- Lower half of a controller box that sits on a warm motor; it holds a 24 V circuit board. IP40.
- Datum: middle of the box on the motor's flat top, z up.
- Motor: M3 threads at (−5.3, ±15.2) and (−27, ±6.5); lead opening 10 × 24 at (−18.5, 0); hexagonal earth post, 5.5 across flats, at (−27, 0).
- Board 61.6 × 35.2, its corners cut away to a radius of 3.6 round the lid screws, underside at z 10, held by 2.2 mm thread-forming screws at (−12, ±14.8) and (28, 5).
- Lid 67 × 42, underside at z 16.8, with 2.2 mm screws at (±30.7, ±18.2). The 1.5 mm foam gasket under it must be squeezed by a third, however hard the screws are tightened.
- Three rubber keys, 9.4 × 8, through the +y side, 11 apart round x 10, z 8.3. The outer two end in half rounds.
- 4,000 a year.

The box holds live electronics on a warm motor, so it is moulded in flame-retardant PC-ABS. It is an open tray with 2 mm walls and a 2.5 mm floor, widest at its rim and drawn in by 1.5° toward the motor.

The rim is at z 15.8, 1 mm below the lid. At each lid screw a stop 3.8 mm across stands up by that 1 mm. The lid lands on the stops, so the gasket is always squeezed from 1.5 to 1 mm.

Three posts carry the board at z 10. Pilot holes of about 1.7 mm let the screws cut their own threads, and the holes in the corners are cored from below as well, so no boss is solid. The floor has four screw holes, the lead opening and a slot for the earth post. The key windows leave about 0.25 mm round each key at the outside, narrow inward, and need one slide in the mould.

The part in CadQuery (millimetres):

```python
"""Controller frame, with z = 0 on the motor's top. The constants AXIS_Z, BOX_Z, LID_Z, KEYS_Z and BOARD_Z count from 68.2 mm (BOX_Z) below that."""

import math
import cadquery as cq

CLEAR = {2.2: 2.4, 3: 3.4, 4: 4.5, 5: 5.5}
GASKET_GAP = 1
PILOT_HOLE = 1.7  # for thread-forming screws 2.2
AXIS_Z = 40
MOTOR_W = 56.4
BOX_L = 67
BOX_W = 42
BOX_R = 1.8
BOX_Z = AXIS_Z + MOTOR_W / 2
LID_Z = 85
FRAME_H, FRAME_DRAFT = LID_Z - GASKET_GAP - BOX_Z, 1.5
LID_SCREW_X, LID_SCREW_Y = 30.7, 18.2
LID_SCREWS = [(a * LID_SCREW_X, b * LID_SCREW_Y) for a in (1, -1) for b in (-1, 1)]
KEYS_X, KEYS_Z, KEY_PITCH, KEY_L, KEY_H = 10, 76.5, 11, 9.4, 8
BOX_WALL = 2
BOX_FLOOR = 2.5
LID_STOP_D = 3.8
FRAME_THREADS = [(-5.3, 15.2, 4.3), (-27, 6.5, 6.5)]  # x, y and tapped depth of each pair
FRAME_SCREWS = [(x, side * y) for x, y, _ in FRAME_THREADS for side in (-1, 1)]
OPENING_X = -18.5
OPENING_L = 10
OPENING_W = 24
OPENING_R = 3.5
BOARD_Z = 78.2
BOARD_SCREWS = [(-12, -14.8), (-12, 14.8), (28, 5)]
EARTH_POST = (FRAME_THREADS[1][0], 0)
POST_HEX = 5.5
DIAGONAL = math.sqrt(0.5)


def turned(outline):
    """A solid of revolution about z from (diameter, z) corners."""
    return cq.Workplane("XZ").polyline([(d / 2, z) for d, z in outline]).close().revolve(360, (0, 0), (0, 1))


def lean(depth, angle):
    return depth * math.tan(math.radians(angle))


def rounded(length, width, radius):
    return cq.Sketch().rect(length, width).vertices().fillet(radius)


def key_plane():
    """The outside of the frame's +y wall, at the middle key."""
    y = BOX_W / 2 - lean(BOX_Z + FRAME_H - KEYS_Z, FRAME_DRAFT)
    tilt = math.radians(FRAME_DRAFT)
    return cq.Plane((KEYS_X, y, KEYS_Z - BOX_Z), (1, 0, 0), (0, math.cos(tilt), -math.sin(tilt)))


def outer_key(plane, play, inset=0):
    """The outline of an outer key, which ends in a half round."""
    h = KEY_H / 2 + play - inset
    r = 0.6 - inset
    x0 = KEY_PITCH - KEY_L / 2 - play + inset
    x1 = KEY_PITCH + (KEY_L - KEY_H) / 2
    k = r * (1 - DIAGONAL)
    return (
        plane.moveTo(x1, -h)
        .threePointArc((x1 + h, 0), (x1, h))
        .lineTo(x0 + r, h)
        .threePointArc((x0 + k, h - k), (x0, h - r))
        .lineTo(x0, r - h)
        .threePointArc((x0 + k, k - h), (x0 + r, -h))
        .close()
    )


def room_outline(plane, inset=0, boss=2.5):
    """The room inside frame and lid, round the four corner bosses."""
    x, y = LID_SCREW_X, LID_SCREW_Y
    c = boss + 0.8
    r, big = 0.8 - inset, boss + inset
    corner = [
        (x + r, y - c),
        (x + r * DIAGONAL, y - c + r * DIAGONAL),
        (x, y - c + r),
        (x - big * DIAGONAL, y - big * DIAGONAL),
        (x - big, y),
        (x - c + r * DIAGONAL, y + r * DIAGONAL),
        (x - c, y + r),
    ]
    outline = plane.moveTo(x + r, c - y)
    for a, b, step in ((1, 1, 1), (-1, 1, -1), (-1, -1, 1), (1, -1, -1)):
        p = [(a * px, b * py) for px, py in corner[::step]]
        outline = (
            outline.lineTo(*p[0])
            .threePointArc(p[1], p[2])
            .threePointArc(p[3], p[4])
            .threePointArc(p[5], p[6])
        )
    return outline.close()


def box_room():
    depth = FRAME_H - BOX_FLOOR
    top = room_outline(cq.Workplane("XY", origin=(0, 0, FRAME_H)))
    room = room_outline(top.workplane(offset=-depth), lean(depth, FRAME_DRAFT)).loft(ruled=True)
    return room.faces("<Z").edges().fillet(0.4)


def key_windows(play=0.25):
    depth = BOX_WALL + 0.2
    middle = (
        cq.Workplane(key_plane())
        .workplane(offset=0.1)
        .placeSketch(rounded(KEY_L + 2 * play, KEY_H + 2 * play, 0.6))
        .extrude(-depth, taper=3)
    )
    outside = outer_key(cq.Workplane(key_plane()).workplane(offset=0.1), play)
    outer = outer_key(outside.workplane(offset=-depth), play, lean(depth, 3)).loft(ruled=True)
    return [middle, outer, outer.mirror("YZ", (KEYS_X, 0, 0))]


post, stop = BOARD_Z - BOX_Z, FRAME_H + GASKET_GAP
frame = (
    cq.Workplane("XY", origin=(0, 0, FRAME_H))
    .placeSketch(rounded(BOX_L, BOX_W, BOX_R))
    .extrude(-FRAME_H, taper=FRAME_DRAFT)
    .cut(box_room())
)

board_post = turned([(PILOT_HOLE - 0.1, BOX_FLOOR), (4.8, BOX_FLOOR), (4.5, post), (PILOT_HOLE + 0.05, post)])
for x, y in BOARD_SCREWS:
    frame = frame.union(board_post.translate((x, y, 0)))

# the lid's stops, and pilot holes that are cored from below as well
lid_stop = turned([(0, FRAME_H), (LID_STOP_D, FRAME_H), (LID_STOP_D - 0.1, stop), (0, stop)])
pilot = turned([(0, stop), (PILOT_HOLE + 0.05, stop), (PILOT_HOLE - 0.1, FRAME_H / 2), (2.1, FRAME_H / 2), (2.3, 0), (0, 0)])
for x, y in LID_SCREWS:
    frame = frame.union(lid_stop.translate((x, y, 0))).cut(pilot.translate((x, y, 0)))

screw_hole = turned([(0, 0), (CLEAR[3] + 0.1, 0), (CLEAR[3], BOX_FLOOR), (0, BOX_FLOOR)])
for x, y in FRAME_SCREWS:
    frame = frame.cut(screw_hole.translate((x, y, 0)))

# for the leads and the earth post
for x, opening in (
    (OPENING_X, rounded(OPENING_L, OPENING_W, OPENING_R)),
    (EARTH_POST[0] + 2, rounded(OPENING_L + 1, POST_HEX + 1.4, 3.2)),
):
    frame = frame.cut(
        cq.Workplane("XY").placeSketch(opening).extrude(BOX_FLOOR, taper=FRAME_DRAFT).translate((x, 0, 0))
    )

for window in key_windows():
    frame = frame.cut(window)

result = frame
```
